- Joins roller-conveyor frames from below wherever two meet, end to end or side by side.
- 15 per line, 450 a year; one design for every joint.
- The frames are steel tubes 50 mm wide with level undersides. Each has an M6 thread in its 6 mm wall.
- Measured from the middle of the joint, the screws lie anywhere from 30 to 64 mm to each side.
- Four of the 15 join no frames, but hang a lifting unit under a single one: a 50 mm square steel tube is welded under the plate's middle, and the screws are 58 mm to each side, both in that frame. Each of these carries up to 1,000 N, acting 50 mm off the middle toward one screw.
- Frames are aligned on site before the screws are tightened.

The screw distances differ from joint to joint, so slots replace round holes. Each of the two slots lets an M6 screw sit from 30 to 66 mm from the middle, which covers every joint and leaves some room for alignment. They are 6.6 mm wide, so the frames still line up sideways.

The plate is 170 x 50 x 6 mm, as wide as the frames, laser-cut from S235 so that the hanging tube can be welded on.

The hanging joints set the thickness. The offset load puts 500 + 1,000 x 50 / 116 = 930 N on one screw. That screw is 33 mm from the tube's edge, so the plate bends with 31 Nm. A 50 x 6 mm section then sees about 100 N/mm², under half of the steel's yield. The middle stays solid under the tube, but the slots begin only 1.7 mm beside it. The weld is therefore left out for 10 mm in front of each slot, so that it doesn't run in.

The model, in FreeCAD:

```python
"""Splice plate."""

import FreeCAD as App
import Part
from FreeCAD import Vector

CLEARANCE = {3: 3.4, 4: 4.5, 5: 5.5, 6: 6.6, 8: 9, 10: 11, 12: 13.5}
SPLICE = (170, 50, 6)


def plate(length, width, thickness):
    """A plate on z = 0 with its corners rounded."""
    box = Part.makeBox(length, width, thickness, Vector(-length / 2, -width / 2, 0))
    upright = [e for e in box.Edges if e.BoundBox.ZLength > thickness / 2]
    return box.makeFillet(min(5, width / 5), upright)


def slot(x, separation, width, depth):
    """A slot along X, centred on (x, 0), from z = 0 up."""
    r = width / 2
    x1, x2 = x - separation / 2, x + separation / 2
    outline = Part.Wire([
        Part.LineSegment(Vector(x1, -r, 0), Vector(x2, -r, 0)).toShape(),
        Part.Arc(Vector(x2, -r, 0), Vector(x2 + r, 0, 0), Vector(x2, r, 0)).toShape(),
        Part.LineSegment(Vector(x2, r, 0), Vector(x1, r, 0)).toShape(),
        Part.Arc(Vector(x1, r, 0), Vector(x1 - r, 0, 0), Vector(x1, -r, 0)).toShape(),
    ])
    return Part.Face(outline).extrude(Vector(0, 0, depth))


def both(half):
    return -half, half


piece = plate(*SPLICE)
for x in both(48):
    piece = piece.cut(slot(x, 36, CLEARANCE[6], SPLICE[2]))

result = piece
Part.show(result)
```
